- This is the body of a free roller in the rim of a robot's rear wheel. The roller lets the wheel slide sideways.
- 2,400 a year.
- Datum: the roller's middle, along its axis.
- Rubber tread round the core, cured in place at about 150 °C: 44 long, 60 across at the crown and 56 at the ends.
- Bearings: one 6 x 15 x 5 at each end, outer faces at ±22.
- Pin through both bearings, with a fixed 8 mm collar between them.
- Load: 500 N across the roller when the wheel hits a bump.
- Wet, dirty and unlubricated, -20 to +45 °C.

At 2,400 a year a mould could be considered, but this core is thick: 16.5 mm from bore to outside, where moulded nylon would sink and form voids. I turn it from aluminium 6061-T6 rod instead. It neither rusts nor swells in water, and some minutes at the curing heat leave it its strength.

The outside is 45 mm. That leaves 7.5 mm of rubber at the crown and about 5.5 at the ends, enough for grip without a soft, squirming roller.

Each end has a bearing seat 5 deep, so the bearings finish flush. The seats are bored to 15 N7 (14.977 to 14.995), since the outer rings turn with the roller; the model has the middle, 14.986. On a ring of 14.992 to 15.000 that gives anything from 0.023 mm of interference to 0.003 of play, and at 45 °C the aluminium opens 0.004 more than the steel. So the rings are pressed in with retaining compound, which holds the loosest pairs too and keeps water out of the joint. With 250 N on each, the seat carries 250 / (15 x 5) = 3.3 MPa.

Between the seats the bore is 12. It leaves a 1.5 mm shoulder behind each outer ring and 2 mm of air round the pin's collar.

A core turned from PA6 would be lighter, but it fails in the wet. Curing dries the nylon; in damp air it then takes up water and grows about 0.7%, and more when soaked. That opens a seat bored to 14.93 by 14.93 x 0.007 = 0.10 mm, more than its 0.07 mm of interference, so the outer rings come loose and wear their seats. The price of aluminium is about 0.1 kg a core: its 64.4 cm3 weigh 174 g, against 73 g in nylon.

CAD program (OpenSCAD, mm):

```openscad
// Roller core.

$fn = 96;

LEAD_IN = 0.5;  // chamfer at the mouths of the bearing seats
ROLLER_L = 44;
CORE_D = 45;
ROLLER_BEARING = [6, 15, 5];

ROLLER_SEAT = ROLLER_L / 2 - ROLLER_BEARING[2];
CORE_BORE = 12;

// Half the section of a round piece, as [diameter, z].
module section(corners) {
    polygon([for (c = corners) [c[0] / 2, c[1]]]);
}

module roller_core() {
    seat = ROLLER_BEARING[1] - 0.014;  // the middle of 15 N7, in aluminium
    end = ROLLER_L / 2;
    mouth = seat + 2 * LEAD_IN;

    rotate_extrude()
        section([
            [CORE_D, -end], [CORE_D, end],
            [mouth, end], [seat, end - LEAD_IN],
            [seat, ROLLER_SEAT], [CORE_BORE, ROLLER_SEAT],
            [CORE_BORE, -ROLLER_SEAT], [seat, -ROLLER_SEAT],
            [seat, -end + LEAD_IN], [mouth, -end]
        ]);
}

roller_core();
```
